The lower electrode cap of a spot weld gun stands upright, but its arm lies level. This adaptor joins them.

Datum: centre of the arm's front face; x forward, z up.

- Arm: 32 mm bore, 36 mm deep, with an O-ring near its bottom. A lock presses on the shank from below. The adaptor must be turned by a spanner to free it.
- Cap: 16 mm across, its axis at x 73, its mouth at z 19. Its socket is a 1:10 taper, 12 mm at the mouth and 9.5 mm deep; 8 mm must engage. A puller needs 2 mm under the cap.
- Water: the arm's 6 mm tube enters the shank and ends at x 4. From there a soft 4.5 mm tube, fed in through the nose, runs on to the cap. The return flows round both.
- Load: 5.8 kN downward on the cap; 20 kA at 12 % duty.
- Needed: 300 a year.

From the arm's axis to the shoulder under the cap there are only 17 mm, so the elbow has a centre-line radius of 15 mm on a 22 mm body. That is too tight to bend. The adaptor is milled from a block of CuCrZr, half from each side, and aged, since it works hard: at the arm's face 5,800 N × 73 mm / 3,170 mm³ = 134 MPa. The inside of the elbow works harder still: 5,800 N × 15 mm / 1,000 mm³ = 87 MPa in a straight bar, which the tight curve raises 2.4 times, to 208 MPa. Aged CuCrZr yields at about 300 MPa. The shank and the cap's taper are turned last, so that no seam between the milled halves leads water past the O-ring or the cap.

The shank is 31.95 mm with a 1 mm lead for the O-ring. Beyond the face it tapers to 22 mm as the moment falls. Flats 27 mm apart take the spanner.

The cap's taper is cut on the adaptor itself, so there is no extra joint for current or water. It stands on a 2 mm neck for the puller, with a 1.5 mm root radius. A 10 mm drilling along the shank meets an 8 mm one down through the nose; the 4.5 mm tube turns the corner with water round it.

The model, in build123d:

```python
"""Lower adaptor.

The origin is on the shank's axis at its inner end, 36 mm behind the arm's front face; X points forward and Y up.
TIP_Z and LOWER_ARM_Z are heights from the gun's fulcrum; the arm climbs by LOWER_RISE to its front face.
"""

from math import cos, hypot, radians, sin, tan
from typing import NamedTuple
from build123d import *

TIP_Z = 4
LOWER_ARM_Z = -80
HEAD_SEAT = 36
SHANK_D, SHANK_PLAY, SHANK_LEAD, SHANK_AF, SHANK_FLAT_L = 32, 0.05, 1, 27, 14
SHANK_FIT = SHANK_D - SHANK_PLAY
TIP_L = 20
TAPER_D = 12
TAPER_L = 8
NOSE_BORE = 8
NOSE_ROOT_R = 1.5
NOSE_CHAMFER = 1.5
CAP_SEAT = 2  # the cap stands clear of the shoulder, so that its taper seats and a puller gets under it
LOWER_RISE = 45
LOWER_OVERHANG = 73
LOWER_TIP_D, LOWER_TIP_R, LOWER_COLLAR = 22, 15, 4
LOWER_TIP_BORE = 10


def polar(r, angle, about=(0, 0)):
    return about[0] + r * cos(radians(angle)), about[1] + r * sin(radians(angle))


def mirrored(half):
    """An outline that is symmetric about X, from its +Y half."""
    return half + [(x, -y, *r) for x, y, *r in reversed(half)]


def outline(corners):
    """A sketch from corners (x, y) or (x, y, radius)."""
    with BuildSketch(mode=Mode.PRIVATE) as sketch:
        Polygon(*[c[:2] for c in corners], align=None)
        for radius in {c[2] for c in corners if len(c) > 2}:
            spots = [c for c in corners if c[2:] == (radius,)]
            fillet([v for v in sketch.vertices() if any(hypot(v.X - c[0], v.Y - c[1]) < 1e-4 for c in spots)], radius)
    return sketch.sketch


def half_section(points):
    """The sketch (r, z) that a turned piece is revolved from."""
    return Plane.XZ * Face(Wire.make_polygon([(r, z, 0) for r, z in points]))


def bent_path(steps, start=(0, 0), heading=0):
    """A centre line in XY from straights (length) and bends (angle, radius); a positive angle turns left."""
    edges, at = [], start
    for step in steps:
        if isinstance(step, tuple):
            angle, radius = step
            side = 90 if angle > 0 else -90
            centre = polar(radius, heading + side, at)
            middle, end = (polar(radius, heading - side + angle * f, centre) for f in (0.5, 1))
            edges.append(Edge.make_three_point_arc(at, middle, end))
            heading += angle
        else:
            end = polar(step, heading, at)
            edges.append(Edge.make_line(at, end))
        at = end
    return Wire(edges)


def rounded_run(lengths, bends):
    """Straights and bends from the lengths between a centre line's corners."""
    cuts = [0, *(r * tan(radians(abs(a) / 2)) for a, r in bends), 0]
    straights = [length - a - b for length, a, b in zip(lengths, cuts, cuts[1:])]
    return [step for pair in zip(straights, bends) for step in pair] + straights[-1:]


DRILL_POINT = 140
UP = (0, 0, 1)
PLUS_X = (1, 0, 0)
PLUS_Y = (0, 1, 0)
MINUS_Y = (0, -1, 0)


class Hole(NamedTuple):
    kind: str  # drill, tap, ream or bore
    at: tuple
    way: tuple
    d: float
    depth: float
    through: bool
    core: float  # the drill's diameter
    run: float  # the drill's depth
    pitch: float = 0
    seat: tuple = ()  # counterbore: diameter, depth
    lead: float = 0  # chamfer or countersink at the mouth
    point: float = DRILL_POINT


def drilled(at, way, d, depth, through=True, seat=(), lead=0):
    return Hole("drill", at, way, d, depth, through, d, depth, seat=seat, lead=lead)


def hole_shapes(table):
    """What the holes of a table take away."""
    shapes = []
    for h in table:
        r, top = h.d / 2, h.seat[1] if h.seat else 0
        points = [(0, 0)] + ([(h.seat[0] / 2, 0), (h.seat[0] / 2, top)] if h.seat else [])
        points += [(r + h.lead, top), (r, top + h.lead)] if h.lead else [(r, top)]
        points += [(r, h.depth)] + ([(h.core / 2, h.depth), (h.core / 2, h.run)] if h.run > h.depth else [])
        points += [(0, h.run + (0 if h.through or h.kind == "bore" else h.core / 2 / tan(radians(h.point / 2))))]
        shapes.append(Location(Plane(h.at, z_dir=h.way)) * Solid.revolve(half_section(points), 360, Axis.Z))
    return shapes


NOSE_L = CAP_SEAT + TAPER_L
LOWER_NOSE = (HEAD_SEAT + LOWER_OVERHANG, TIP_Z - TIP_L - CAP_SEAT - LOWER_ARM_Z - LOWER_RISE)
LOWER_ADAPTOR_STEPS = [HEAD_SEAT + LOWER_COLLAR, *rounded_run([LOWER_OVERHANG - LOWER_COLLAR, LOWER_NOSE[1]], [(90, LOWER_TIP_R)])]
LOWER_ADAPTOR_SIZES = [SHANK_FIT] * 2 + [LOWER_TIP_D] * 3
LOWER_WATER_WAYS = [
    drilled((0, 0, 0), PLUS_X, LOWER_TIP_BORE, LOWER_NOSE[0] - 2.5, False),
    drilled((LOWER_NOSE[0], LOWER_NOSE[1] + NOSE_L, 0), MINUS_Y, NOSE_BORE, LOWER_NOSE[1] + NOSE_L - 1.5, False),
]
SHANK_FLAT_X = HEAD_SEAT + 2 + SHANK_FLAT_L / 2


def taper_radius(height):
    """The nose's radius at that height over the shoulder."""
    return TAPER_D / 2 - (height - CAP_SEAT) / 20


def adaptor_body(steps, sizes):
    """Shank with a lead-in for the O-ring, tapered body, shoulder and nose."""
    path = bent_path(steps)
    with BuildPart(mode=Mode.PRIVATE) as body:
        for edge, first, last in zip(path.edges(), sizes, sizes[1:]):
            start = Plane(edge @ 0, UP, edge % 0)
            if edge.geom_type == GeomType.LINE:
                revolve(start * half_section([(0, 0), (first / 2, 0), (last / 2, edge.length), (0, edge.length)]), Axis(edge @ 0, edge % 0))
            else:
                sweep(start * Face(Wire.make_circle(first / 2)), edge)
        chamfer(body.faces().filter_by(GeomType.PLANE).sort_by(Axis.X)[0].edges(), SHANK_LEAD)
        chamfer(body.faces().filter_by(GeomType.PLANE).sort_by(Axis.Y)[-1].edges(), NOSE_CHAMFER)
        root = taper_radius(0) + NOSE_ROOT_R
        nose = outline([(0, -1), (root, -1), (root, 0), (taper_radius(0), 0, NOSE_ROOT_R), (taper_radius(NOSE_L), NOSE_L), (0, NOSE_L)])
        revolve(Pos(path @ 1) * nose, Axis(path @ 1, PLUS_Y))
    return body.part


with BuildPart() as adaptor:
    add(adaptor_body(LOWER_ADAPTOR_STEPS, LOWER_ADAPTOR_SIZES))
    with BuildSketch(Plane.XZ):
        with Locations(*mirrored([(SHANK_FLAT_X, (SHANK_AF + SHANK_D) / 2)])):
            Rectangle(SHANK_FLAT_L, SHANK_D)
    extrude(amount=SHANK_D, both=True, mode=Mode.SUBTRACT)
    add(hole_shapes(LOWER_WATER_WAYS), mode=Mode.SUBTRACT)

result = adaptor.part
```
